The base carries a small six-axis arm and houses its waist drive. Measure from the waist axis and the machine bed.

- Bed: four M12 bolts on a 182 mm square; two 8 mm locating pins at opposite corners, 97 mm fore and aft and 70 mm aside.
- Waist reducer, on top at 221 mm: flange 147 across, twelve M5 on 132; its body, 115 across, hangs 32.5 mm down.
- Motor: upright, 80 mm square, 130 long, axis 69.7 mm behind, upper face at 146 mm. It must go in from below. It hangs from the deck on four 14 mm pillars with M5 screws: two 44 mm behind and 66 mm aside, two 74 mm behind and 46 mm aside.
- Two stop posts, 21 mm wide on an 86 mm radius, centred 51° either side of the front. Each takes 9 kN along its circle, away from the front.
- Rear connector plate: 138 × 205 mm, upright, 179 mm behind.
- Floor plate, under the drum: 205 mm across, 2 mm thick, four M3 on 198.5; it has no gasket, so that coolant gets past it.

The arm can tip the base with 500 N m. Coolant that gets in must drain. Bed space is 240 × 340 mm; we need 300 a year.

The base has to join a bed, a reducer, a hanging motor and a connector plate, so I make foot, drum and rear box one sand casting in A356-T6. At 300 a year a pattern suits it, where a steel die would stand idle.

Walls are 5 mm with 1° draft from the middle plane. The deck is 12 mm, and the reducer's M5 screws engage 9 mm of it, or 1.8 diameters.

The posts stand in a groove 4 mm deep. Its closed ends take the thrust: 9000 N / (21 × 4) = 107 MPa, where A356-T6 yields at about 165 MPa, so the screws needn't carry it in shear.

Underneath, a relief leaves four pads at the bolts, and the foot can't rock on a middle high spot. Tipping puts 500 / 0.182 / 2 = 1.4 kN on each of two bolts; when the arm tips it over a corner, one bolt takes up to 500 / (0.182 × √2) = 1.9 kN. A 190 mm opening lets the motor in, and the seat round it for a floor plate lies 6 mm above the bed, so coolant can run out.

CAD program (CadQuery, mm):

```python
"""Base."""

import math
import cadquery as cq

TRAVEL = {"waist": (-165, 165)}  # axes 1 to 5 meet a stop 0.5 to 3 degrees further on
DRAFT = 1  # every casting is drawn along y from the arm's middle plane
STOCK = 2  # left on cast faces that are machined
WALL = 5
BLEND = 5  # where two cast bodies meet
PRINT = 25  # length of core prints
LEAD_IN = 0.5
EDGE_BREAK = 0.4  # on machined edges that a hand meets
PITCH = {3: 0.5, 4: 0.7, 5: 0.8, 6: 1, 8: 1.25, 10: 1}  # M10 is fine
CLEARANCE = {3: 3.4, 4: 4.5, 5: 5.5, 6: 6.6, 8: 9, 10: 10.3}
SUNK_HEAD = 2.24  # ISO 10642 head, in diameters
DRILL_POINT = 140
REDUCER_CIRCLE, REDUCER_SCREW, REDUCER_SCREWS, REDUCER_TAIL = 132, 5, 12, 115
RIM_DEPTH = 14
WITNESS = 3
BASE_R, BASE_TOP, BASE_DECK, BASE_FILLET = 105, 221, 12, 8
FOOT, FOOT_HIGH, FOOT_CORNER, FOOT_PAD, FOOT_RELIEF = 212, 17, 15, 47, 4
FOOT_HOLES, FOOT_HOLE = 182, 13  # for M12
FOOT_THREADS, FOOT_THREADS_Z = 56, 10
FOOT_PINS, FOOT_PIN = (97, 70), (8, 10)  # two blind H7 holes for the bed's locating pins
BOX_HALF, BOX_LOW, BOX_HIGH, BOX_END = 68, 8, 210, 179
BOX_MOUTH = 10
BOX_SCREW_IN = 7
BASE_MOUTH, FLOOR_PLATE, FLOOR_CIRCLE, FLOOR_SEAT = 190, (205, 2), 198.5, FOOT_RELIEF + STOCK  # the seat is milled with the pads
PILLARS = [(44, 66), (44, -66), (74, 46), (74, -46)]
STOP_R, STOP_GROOVE, STOP_CORNER, STOP_OVERRUN = 86, (21, 4), 3.5, 1  # stop of axis 1: a lug pushes a buffer along a groove in the deck, against a post at either end
WAIST_BUFFER, STOP_POST, STOP_LUG = (44, 20, 35), (26, 17), (16, 76, 15)  # each spans so many degrees; width and height; height; inner radius and height over the deck
STOP_SCREW = 6
STOP_SCREWS = 7
STOP_TRAIL = TRAVEL["waist"][1] + STOP_OVERRUN + (STOP_LUG[0] + WAIST_BUFFER[0]) / 2 - 180  # how far the buffer slides each way
STOP_POST_AT = STOP_TRAIL + (WAIST_BUFFER[0] + STOP_POST[0]) / 2  # from the front
BASE_EARTH = (0, -82)  # under the deck
BOX_MIDDLE = (BOX_LOW + BOX_HIGH) / 2
CLIP_SCREW = 5
CLIP_SCREW_AT = (95, BOX_HALF, 42 + 18)  # a P-clip on an outer wall has a sunk screw from outside
SLOPE = math.tan(math.radians(DRAFT))
RUN_OUT = 2  # pitches drilled below a thread


def above(z):
    return cq.Workplane("XY", origin=(0, 0, z))


def below(z):
    return cq.Workplane(cq.Plane((0, 0, z), (1, 0, 0), (0, 0, -1)))


def polar(d, angles):
    return [(d / 2 * math.cos(math.radians(a)), d / 2 * math.sin(math.radians(a))) for a in angles]


def corners(w, h):
    return [(i * w / 2, j * h / 2) for i, j in ((1, 1), (-1, 1), (-1, -1), (1, -1))]


def turned(profile):
    """A body of revolution from its half section."""
    return cq.Workplane("XZ").polyline(profile).close().revolve(360, (0, 0, 0), (0, 1, 0)).val()


def point_length(d):
    return d / 2 / math.tan(math.radians(DRILL_POINT / 2))


def tapped(m, depth):
    """What a blind thread takes away, below z = 0."""
    r, core, low = m / 2, (m - PITCH[m]) / 2, depth + RUN_OUT * PITCH[m]
    return turned([(0, 0), (r, 0), (r, -depth), (core, -depth), (core, -low), (0, -low - point_length(2 * core))])


def reamed(d, depth):
    r = d / 2
    return turned([(0, 0), (r, 0), (r, -depth), (r - 0.1, -depth), (r - 0.1, -depth - 1), (0, -depth - 1 - point_length(d - 0.2))])


def sink(body, plane, places, tool):
    """Cuts a tool into the body at each place in the plane."""
    return body.copyWorkplane(plane).pushPoints(places).cutEach(lambda loc: tool.moved(loc), True)


# foot and barrel
half = FOOT / 2
cove = BASE_FILLET - 0.1
foot_top = FOOT_HIGH - 0.5
foot_plan = (
    cq.Workplane("XY")
    .polyline([(half, -half), (half * (1 + SLOPE), 0), (half, half), (-half, half), (-half * (1 + SLOPE), 0), (-half, -half)])
    .close()
    .extrude(2 * BASE_TOP)
    .edges("|Z")
    .edges("<Y or >Y")
    .fillet(FOOT_CORNER)
)
barrel = (
    cq.Workplane("XZ")
    .moveTo(0, FOOT_RELIEF)
    .lineTo(BASE_R + BASE_FILLET, FOOT_RELIEF)
    .lineTo(BASE_R + BASE_FILLET, foot_top)
    .lineTo(BASE_R + cove, foot_top)
    .tangentArcPoint((BASE_R, foot_top + cove), relative=False)
    .lineTo(BASE_R, BASE_TOP)
    .lineTo(0, BASE_TOP)
    .close()
    .revolve(360, (0, 0, 0), (0, 1, 0))
)
base = (
    cq.Workplane("YZ", origin=(-FOOT, 0, 0))
    .polyline([(-half, 0), (half, 0), (half, FOOT_HIGH), (0, FOOT_HIGH + half * SLOPE), (-half, FOOT_HIGH)])
    .close()
    .extrude(2 * FOOT)
    .union(barrel)
    .intersect(foot_plan)
)

# box at the back, drawn out to both sides with draft
box = (
    cq.Workplane("XZ")
    .center((BOX_END + 10) / 2, BOX_MIDDLE)
    .rect(BOX_END + 10, BOX_HIGH - BOX_LOW + 2 * BOX_HALF * SLOPE)
    .extrude(BOX_HALF, taper=DRAFT)
    .mirror("XZ", union=True)
)
base = base.union(box)
base = (
    base.edges("|X")
    .filter(lambda e: e.Center().x > BASE_R / 2 and abs(abs(e.Center().y) - BOX_HALF) < 0.01 and abs(e.Center().z - BOX_HIGH) < 0.01)
    .fillet(2)
)
base = (
    base.edges("|Z")
    .filter(lambda e: abs(abs(e.Center().y) - BOX_HALF) < 0.01 and abs(math.hypot(e.Center().x, e.Center().y) - BASE_R) < 0.01)
    .fillet(BLEND)
)
base = base.cut(
    cq.Workplane("XY").box(PRINT, 2 * BOX_HALF + 10, BASE_TOP, centered=(False, True, False)).translate((BOX_END, 0, 0))
)

# cores
low, high = FOOT_RELIEF + 10, BOX_HIGH - WALL
barrel_core = above(low).circle(BASE_R - WALL).extrude(BASE_TOP - BASE_DECK - STOCK - low).edges("%CIRCLE").fillet(3)
box_core = (
    cq.Workplane("XY")
    .box(BOX_END - RIM_DEPTH, 2 * (BOX_HALF - WALL), high - low, centered=(False, True, True))
    .edges("|X")
    .fillet(4)
    .faces(">X")
    .edges()
    .fillet(3)
    .translate((0, 0, (low + high) / 2))
)
box_mouth = (
    cq.Workplane("XY")
    .box(BOX_END + PRINT, 2 * (BOX_HALF - BOX_MOUTH), BOX_HIGH - BOX_LOW - 2 * BOX_MOUTH, centered=(False, True, True))
    .edges("|X")
    .fillet(BOX_MOUTH)
    .translate((0, 0, BOX_MIDDLE))
)
base_mouth = above(0).circle(BASE_MOUTH / 2).extrude(2 * low)
base = base.cut(barrel_core.union(box_core).union(box_mouth).union(base_mouth))

# underside: the relief leaves the four pads round the floor plate's seat
base = (
    base.cut(above(0).rect(FOOT - 2 * FOOT_PAD, FOOT + 10).extrude(FOOT_RELIEF))
    .cut(above(0).rect(FOOT + 10, FOOT - 2 * FOOT_PAD).extrude(FOOT_RELIEF))
    .cut(above(0).circle((FLOOR_PLATE[0] + 1) / 2).extrude(FLOOR_SEAT))
)
base = base.faces("<Z").edges().chamfer(EDGE_BREAK)
base = base.copyWorkplane(below(0)).pushPoints(corners(FOOT_HOLES, FOOT_HOLES)).cutEach(
    lambda loc: cq.Solid.makeCylinder(FOOT_HOLE / 2, FOOT_HIGH + 1, cq.Vector(0, 0, 0), cq.Vector(0, 0, -1)).moved(loc), True
)
base = sink(base, below(0), [(s * FOOT_PINS[0], s * FOOT_PINS[1]) for s in (1, -1)], reamed(*FOOT_PIN))
base = sink(base, below(FLOOR_SEAT), polar(FLOOR_CIRCLE, (0, 90, 180, 270)), tapped(3, 5))

# deck: seat and pilot of reducer 1
top = above(BASE_TOP)
base = base.cut(above(BASE_TOP - BASE_DECK).circle((2 * BASE_R - 17) / 2).extrude(-STOCK - 1))  # seat of the pillars
base = base.copyWorkplane(top).pushPoints([(0, 0)]).hole(REDUCER_TAIL, BASE_DECK + STOCK + 0.5)
base = base.faces(">Z").edges(cq.selectors.RadiusNthSelector(-1)).chamfer(EDGE_BREAK)
base = base.faces(">Z").edges(cq.selectors.RadiusNthSelector(0)).chamfer(LEAD_IN)

# groove of the stop; its ends take the thrust of the posts
groove_angle = 2 * STOP_POST_AT + STOP_POST[0]
ends = (180 - groove_angle / 2, 180, 180 + groove_angle / 2)
outer, inner = polar(2 * STOP_R + STOP_GROOVE[0], ends), polar(2 * STOP_R - STOP_GROOVE[0], ends)
groove = (
    above(BASE_TOP - STOP_GROOVE[1])
    .moveTo(*outer[0])
    .threePointArc(outer[1], outer[2])
    .lineTo(*inner[2])
    .threePointArc(inner[1], inner[0])
    .close()
    .extrude(STOP_GROOVE[1] + 1)
    .edges("|Z")
    .fillet(STOP_CORNER)
)
base = base.cut(groove)

stop_holes = polar(2 * STOP_R, [180 + s * STOP_POST_AT + t * STOP_SCREWS for s in (1, -1) for t in (1, -1)])
reducer_holes = polar(REDUCER_CIRCLE, [(k + 0.5) * 360 / REDUCER_SCREWS for k in range(REDUCER_SCREWS)])
base = base.copyWorkplane(top).pushPoints(reducer_holes).hole(REDUCER_SCREW, BASE_DECK + 1)
base = base.copyWorkplane(top).pushPoints(stop_holes).hole(STOP_SCREW, BASE_DECK + 1)
base = base.copyWorkplane(top).pushPoints([BASE_EARTH]).hole(4, BASE_DECK + 1)
base = base.copyWorkplane(top).pushPoints(PILLARS).hole(CLEARANCE[5], BASE_DECK + 1)

# threads in the near side of the foot and for the lid
base = sink(
    base,
    cq.Workplane("XZ", origin=(0, -FOOT / 2, FOOT_THREADS_Z)),
    [(s * FOOT_THREADS / 2, 0) for s in (1, -1)],
    tapped(4, 6),
)
lid_screws = corners(2 * (BOX_HALF - BOX_SCREW_IN), BOX_HIGH - BOX_LOW - 2 * BOX_SCREW_IN)
base = sink(base, cq.Workplane("YZ", origin=(BOX_END, 0, BOX_MIDDLE)), lid_screws, tapped(4, 8.5))

# zero mark of axis 1, in the middle of the -y side
base = (
    base.copyWorkplane(cq.Workplane("XZ", origin=(0, -BASE_R - 1, BASE_TOP - 6)))
    .pushPoints([(0, 0)])
    .hole(WITNESS, 2.5)
)

# screw of the P-clip
base = (
    base.copyWorkplane(cq.Workplane("ZX", origin=CLIP_SCREW_AT))
    .pushPoints([(0, 0)])
    .cskHole(CLEARANCE[CLIP_SCREW], SUNK_HEAD * CLIP_SCREW, 90, depth=WALL + 1)
)

result = base
```
